A shallow switch cabinet needs a cross member over its door. It closes the front above the door and carries the door's upper pivot.

Take the cabinet's left side, back face and the floor as datum. The side walls are 1.5 mm thick and 750 mm apart outside. At the front each wall turns inward to 14 mm from its outer face, and the inner face of these returns is 198.5 mm in front of the back. The door's top edge is at 1,070 mm and needs a 3 mm gap. A cap fitted later covers the front down to 1,093 mm.

The pivot is an M5 shoulder screw with a 6 mm shoulder, put in from below at 721.5 mm from the left and 189.5 mm in front of the back. The door weighs about 10 kg; its weight rests on the lower pivot, which leaves some 30 N sideways here. The shell is welded stainless. 40 a year.

It is an angle of 2 mm stainless 304, the shell's own material, so it can be welded in. Its underside lies at 1,073 mm to leave the 3 mm gap.

The upright leg is 50 mm high and ends at 1,123 mm, 30 mm above the cap's lower edge, so no opening shows. At 742 mm long it fits between the side walls and laps 10 mm behind each return, where it is welded.

The level leg is 26.5 mm deep and carries the pivot hole, 9 mm behind the front face. A plain stainless M5 nut, 8 mm across flats, is welded over it on the flat, 1 mm clear of the bend. A hexagon weld nut won't do: its 7 mm collar can't enter the hole, and a hole wide enough for it would let the screw's 6 mm shoulder through. The nut gives the pivot screw a full thread that a 2 mm sheet can't. The hole is 5.1 mm and drilled in a jig after bending, because its place sets how the door hangs. The rest is laser-cut.

The part in CadQuery (millimetres):

```python
"""Cabinet header. z = 0 is its underside, 1073 above the floor; x runs from the cabinet's left side, and y = 0 is its back, with the front toward -y."""

import cadquery as cq

SKIN_T = 1.5
CABINET_W = 750
CABINET_D = 200
DOOR_X = (18, 732)
DOOR_PIVOT = 10.5

PIVOT = (DOOR_X[1] - DOOR_PIVOT, DOOR_PIVOT - CABINET_D)

T = 2
FRONT = SKIN_T - CABINET_D
BACK = 28 - CABINET_D

# Bent sheet, with an inside radius of one thickness
header = (
    cq.Workplane("YZ", origin=(4, 0, 0))
    .moveTo(FRONT, 50)
    .lineTo(FRONT, 2 * T)
    .tangentArcPoint((2 * T, -2 * T))
    .lineTo(BACK, 0)
    .lineTo(BACK, T)
    .lineTo(FRONT + 2 * T, T)
    .tangentArcPoint((-T, T))
    .lineTo(FRONT + T, 50)
    .close()
    .extrude(CABINET_W - 8)
)

header_hole = cq.Workplane("XY").center(*PIVOT).circle(5.1 / 2).extrude(T)

result = header.cut(header_hole)
```
